The forearm of our robot needs a connection panel on top that stays put, hose and all, when the plastic cover is lifted off.

Datum: elbow axis and chassis underside, x toward the tool. The chassis is 24 mm high with its rear face at x = −51.5. Two posts end at z = 174, at (37, ±27), with M5 threads. The cover has a slot 70 mm wide that runs from the rear to x = 121.

The panel carries the hose gland (M32) on the elbow axis, a D-sub 9 socket with its jack posts 25 mm apart, two M12 air elbows reaching 17 mm down, and a 12 mm push button, pressed with about 30 N. Below stand one motor up to z = 154, from x = 57 to 97, and another up to z = 169 from x = 113.

The hose tugs at the gland with every move. The panel must be earthed. 40 a year.

To stay when the cover goes, the panel has to stand on the chassis. One strip of 2 mm steel does it: a roof at z = 174 and a leg bent down behind, screwed to the chassis' rear face with three M4 screws. The two posts carry the roof in front. Gland and hose sit between leg and posts, so tugging is held on both sides.

The strip is 68 mm wide and ends at x = 120, which leaves 1 mm to the cover's slot at the sides and in front.

The air elbows stand at x = 78, over the lower motor, with 5 mm left beneath them. The button is at x = 105, short of the taller motor. Pressing it bends the roof most at the socket's screw slot, where 40 mm of width remains: 30 N × 61 mm gives about 69 N/mm², which DC01 takes.

Laser cutting makes all the openings at once. The plate is powder coated, and toothed washers under the leg's screws bite through the coat to earth it.

The coat also sets the width of the socket's screw slot. About 0.07 mm of powder on each side narrows a 3.1 mm slot to 2.96 mm, in which the jack posts' M3 studs bind. So the slot is cut 3.4 mm wide and 28.4 mm long, and 3.26 mm remains under the coat.

The model, in build123d:

```python
"""Top plate."""

from collections import namedtuple
from build123d import *

PITCH = {3: 0.5, 4: 0.7, 5: 0.8, 6: 1, 8: 1.25, 10: 1.5, 12: 1.75}
CLEARANCE = {3: 3.4, 4: 4.5, 5: 5.5, 6: 6.6, 8: 9}
COUNTERBORE = {3: 6, 4: 8, 5: 10, 6: 11, 8: 15}
SUNK_HEAD = 2.24  # ISO 10642 head, in diameters
UP = (0, 0, 1)
CENTRE = [(0, 0)]
Holes = namedtuple("Holes", "kind d at way depth through head", defaults=(True, 0))


def level(points, z):
    return [(x, y, z) for x, y in points]


LID_T = 2
FITTING_THREAD = 32
CHASSIS_REAR = 51.5
TOP_PLATE_W = 68
TOP_PLATE_FRONT = 120
TOP_PLATE_Z = 174
TOP_PLATE_FOOT = 6
TOP_POSTS, LEG_SCREWS, LEG_HOLE = [(37, -27), (37, 27)], [(y, 14) for y in (-26, 0, 26)], 5
RELEASE_AT = (105, 0)
USER_SOCKET_AT = (44, 0)
TOP_AIR = [(78, -14), (78, 14)]
AIR_THREAD = 12
SOCKET_CUT, SOCKET_SCREWS = (12, 20.4), [(0, -12.5), (0, 12.5)]  # D-sub 9, IEC 60807-3
LEG_HOLES = [Holes("tap", 4, [(-CHASSIS_REAR, y, z) for y, z in LEG_SCREWS], (1, 0, 0), 9, False)]


def disc(d, z0, z1, at=CENTRE, mode=Mode.ADD):
    with Locations(*level(at, (z0 + z1) / 2)):
        Cylinder(d / 2, abs(z1 - z0), mode=mode)


def bore(d, z0, z1, at=CENTRE):
    disc(d, z0, z1, at, Mode.SUBTRACT)


def prism(sketch, z0, z1, mode=Mode.ADD):
    extrude(sketch.moved(Pos(0, 0, z0)), amount=z1 - z0, dir=UP, mode=mode)


def rectangles(size, at=CENTRE, r=0):
    with BuildSketch(mode=Mode.PRIVATE) as plan:
        with Locations(*at):
            RectangleRounded(*size, r) if r else Rectangle(*size)
    return plan.sketch


def window(size, z0, z1, at=CENTRE, r=0):
    prism(rectangles(size, at, r), z0, z1, Mode.SUBTRACT)


def slots(length, width, z0, z1, at, angle=0):
    with BuildSketch(mode=Mode.PRIVATE) as plan:
        with Locations(*at):
            SlotOverall(length, width, rotation=angle)
    prism(plan.sketch, z0, z1, Mode.SUBTRACT)


def outline(points, plane=Plane.XY):
    """A polygon; a third number rounds that corner."""
    with BuildSketch(plane, mode=Mode.PRIVATE) as plan:
        with BuildLine():
            Polyline(*[p[:2] for p in points], close=True)
        make_face()
        for x, y, r in (p for p in points if len(p) > 2 and p[2]):
            fillet(plan.vertices().sort_by_distance((x, y, 0))[0], r)
    return plan.sketch


def drill(table):
    """Cuts a table of holes. Threads are plain, at the major diameter; under a blind one the tap drill runs on three pitches."""
    standing = (Align.CENTER, Align.CENTER, Align.MIN)
    for h in table:
        with Locations(*[Plane(origin=p, z_dir=h.way) for p in h.at]):
            Cylinder((CLEARANCE[h.d] if h.kind in ("cap", "sunk") else h.d) / 2, h.depth, align=standing, mode=Mode.SUBTRACT)
            if h.kind == "tap" and not h.through:
                Cylinder((h.d - PITCH[h.d]) / 2, h.depth + 3 * PITCH[h.d], align=standing, mode=Mode.SUBTRACT)
            if h.kind == "ream" and not h.through:
                Cylinder(round(h.d - 0.2, 1) / 2, h.depth + 1, align=standing, mode=Mode.SUBTRACT)
            if h.kind == "cap":
                Cylinder(COUNTERBORE[h.d] / 2, h.head, align=standing, mode=Mode.SUBTRACT)
            if h.kind == "sunk":
                Cone(SUNK_HEAD * h.d / 2, h.d / 2, (SUNK_HEAD - 1) * h.d / 2, align=standing, mode=Mode.SUBTRACT)


back, top, t = -CHASSIS_REAR, TOP_PLATE_Z + LID_T, LID_T
side = [(back - t, TOP_PLATE_FOOT), (back, TOP_PLATE_FOOT), (back, TOP_PLATE_Z, t), (TOP_PLATE_FRONT, TOP_PLATE_Z), (TOP_PLATE_FRONT, top), (back - t, top, 2 * t)]
with BuildPart() as plate:
    extrude(outline(side, Plane.XZ), amount=TOP_PLATE_W / 2, both=True)
    fillet(plate.edges().filter_by(Axis.Z).group_by(Axis.X)[-1], 6)
    bore(FITTING_THREAD + 0.5, TOP_PLATE_Z, top)
    bore(CLEARANCE[5], TOP_PLATE_Z, top, TOP_POSTS)
    bore(AIR_THREAD + 0.3, TOP_PLATE_Z, top, TOP_AIR + [RELEASE_AT])
    window(SOCKET_CUT, TOP_PLATE_Z, top, [USER_SOCKET_AT], 2)
    slots(2 * SOCKET_SCREWS[1][1] + CLEARANCE[3], CLEARANCE[3], TOP_PLATE_Z, top, [USER_SOCKET_AT], 90)  # passes M3 studs when powder coated
    drill([Holes("plain", LEG_HOLE, LEG_HOLES[0].at, (-1, 0, 0), t)])

result = plate.part
```
